- In a toy quadcopter a pouch cell of 3.8 g hangs from the upper circuit board by an adhesive foam pad, 15 × 15 × 0.5 mm, 2.3 mm above a lower board that gives off 0.5 W.
- The part must press the cell and upper board gently upward, to take up 0.15 mm of play in the housing's snaps, and keep the cell off the lower board in a 2 m fall.
- Datum: centre of the lower board, camera toward −y. A ribbon socket fills the area ahead of y −5.2; an antenna cable starts at x 4.4, y 0.
- Chips will be placed wherever this part does not stand, and need air above them.
- The cell's underside is a soft pouch, 16 × 15.2 mm, centred at (−0.6, −1.65).
- Quantity: 100,000 a year.

A soft pouch wants a soft spring, so this is a die-cut block of foam tape. It is 3 mm thick in a 2.3 mm gap, squeezed by 0.7 mm. When the snaps' 0.15 mm play is taken up the gap grows to 2.45 mm, and 0.55 mm of squeeze remains.

So soft a spring can't catch the cell in a 2 m fall. The cell brings 0.0038 × 9.81 × 2 = 0.075 J. Foam that yields at 0.1 MPa pushes back with 3 N, which over the whole 2.3 mm takes up only 0.007 J. The pad above the cell must hold it instead. If the housing stops in 2 mm, the cell pulls with 1000 times its weight, 37 N, or 0.2 MPa on the 190 mm² of flat pouch that the pad grips. Acrylic foam tape bears about 0.5 MPa in so short a pull, so I ask the pad's designer to cut the 15 × 15 × 0.5 mm pad from that. This strip then has only the snaps' play to take up, and can stay soft.

A pad over the whole cell would press on the chips and shut in their heat. I use a strip 10 × 3 mm, which fits behind the ribbon socket and beside the antenna cable, and asks for only 30 mm² of bare board. Its 10 mm length runs across the cell and steadies it against rocking sideways.

Adhesive on one face sticks it to the cell, so it goes in with the upper board and simply lands on the lower one. The corners have a 1 mm radius.

The model, in CadQuery:

```python
"""Cell cushion, not yet squeezed. The origin is the middle of its underside, which lands at x -1.4, y -3 from the lower board's centre; the adhesive is on top."""

import cadquery as cq

PAD_CORNER = 1
CUSHION_SIZE = (10, 3, 3)

cushion = (
    cq.Workplane("XY")
    .box(*CUSHION_SIZE, centered=(True, True, False))
    .edges("|Z")
    .fillet(PAD_CORNER)
)

result = cushion
```
